This is the moving base of a row pusher. It rides on a linear guide, is driven by a rack, and carries a post whose arm reaches far to one side.

- Datum: the first guide block's centre, on the rail's line. The second block is 190 mm further on.
- Each block is 47 mm wide and 62 mm long, with four M5 threads at 38 x 30 mm in its top.
- The rack, 20 mm wide, lies on top along the centre. Its M6 threads open downward at -15, 45 and 145 mm.
- The post, 56 x 120 mm, stands on top at 290 mm. Two 10 mm dowels stick out 15 mm below it, 47 mm each side of its centre. Four M8 screws at 28 x 56 mm come through it and reach 20 mm below its foot.
- Peak push is 2,750 N, acting 482 mm to the side of the rail.
- Stroke is 200 mm at 750 mm/s.
- One per machine, 60 machines a year.

The push acts far off the rail, so the slide mainly has to carry a twist: 2,750 x 0.482 = 1,326 N m, or 7 kN sideways on each block. Block screws in clearance holes should not take that alone. The underside therefore has a seat 47.2 mm wide, whose 3 mm lips hold both blocks with 0.2 mm of play. Over a block's 62 mm length the lip sees 7,000 / (62 x 3) = 38 MPa, which suits 6061-T6.

The body is flat bar, 56 mm wide and 22 mm thick above the blocks. Seat and holes are milled in one set-up, which keeps them in line.

Rack screws enter from below, with their heads sunk in bores 11 mm deep, so that they clear blocks and rail. Reamed 10 mm holes take the post's dowels and so the arm's moment. The M8 threads run through the full 22 mm, so the screws hold over 20 mm.

The part in build123d (millimetres):

```python
"""Pusher slide. Both blocks lie between its lips; at the drive's peak force each takes 7 kN sideways.

The origin is on the rail's line, level with the blocks' tops and 140 mm before the first block's centre; y runs toward the second block.
"""

from build123d import *

SLIP = 0.02
CLEAR = {3: 3.4, 4: 4.5, 5: 5.5, 6: 6.6, 8: 9, 10: 11, 12: 13.5, 16: 17.5}
BELT_TOP = 840
RAIL_SEAT = 2
RAIL_HEIGHT = 24
BLOCK_Y = (140, 330)
BLOCK_HOLES = (38, 30)
SLIDE = (56, 22)
SLIDE_Y = (100, 490)
RACK_SCREWS = (125, 185, 285)
BLOCK_W = 47
BLOCK_PLAY = 0.2
SLIDE_LIP = 3
SLIDE_TOP = BELT_TOP - RAIL_SEAT + RAIL_HEIGHT + SLIDE[1]
PUSH_ARM = (54, 20)
PUSH_ARM_Z = 944
PUSH_POST = (SLIDE[0], 120, PUSH_ARM_Z - PUSH_ARM[1] / 2 - SLIDE_TOP)
PUSH_POST_SCREWS = (28, 56)
PUSH_DOWELS = [(0, -47), (0, 47)]
PUSH_POST_Y = SLIDE_Y[1] - PUSH_POST[1] / 2
Z = Vector(0, 0, 1)
CUT, CENTRE = Mode.SUBTRACT, [(0, 0)]


def corners(w, h):
    return [(x, y) for x in (-w / 2, w / 2) for y in (-h / 2, h / 2)]


def shifted(points, dx, dy):
    return [(x + dx, y + dy) for x, y in points]


def span(size):
    """From and to: a single number is a width about the middle."""
    return size if isinstance(size, tuple) else (-size / 2, size / 2)


def extent(ends):
    return ends[-1] - ends[0]


def middle(ends):
    return (ends[0] + ends[-1]) / 2


def block(x, y, z, r=0, points=CENTRE, mode=Mode.ADD):
    """Extrudes a rectangle with corner radius r at each point."""
    x, y, z = span(x), span(y), span(z)
    with BuildSketch(Plane.XY.offset(z[0])) as plan:
        with Locations(*shifted(points, middle(x), middle(y))):
            RectangleRounded(extent(x), extent(y), r) if r else Rectangle(extent(x), extent(y))
    extrude(plan.sketch, extent(z), dir=Z, mode=mode)


def rounds(d, z, points=CENTRE, plane=Plane.XY, mode=Mode.ADD):
    """Extrudes a circle at each point of the plane."""
    with BuildSketch(plane.offset(span(z)[0])) as plan:
        with Locations(*points):
            Circle(d / 2)
    extrude(plan.sketch, extent(span(z)), dir=plane.z_dir, mode=mode)


def holes(d, z, points=CENTRE, plane=Plane.XY):
    rounds(d, z, points, plane, CUT)


def rack_screws():
    return [(0, y) for y in RACK_SCREWS]


w, t = SLIDE
with BuildPart() as slide:
    block(w, SLIDE_Y, (-SLIDE_LIP, t))
    block(BLOCK_W + BLOCK_PLAY, SLIDE_Y, (-SLIDE_LIP, 0), mode=CUT)
    holes(CLEAR[5], (0, t), [p for y in BLOCK_Y for p in shifted(corners(*BLOCK_HOLES), 0, y)])
    holes(CLEAR[6], (0, t), rack_screws())
    holes(11, (0, t / 2), rack_screws())
    holes(10 + SLIP, (0, t), shifted(PUSH_DOWELS, 0, PUSH_POST_Y))
    holes(8, (0, t), shifted(corners(*PUSH_POST_SCREWS), 0, PUSH_POST_Y))

result = slide.part
```
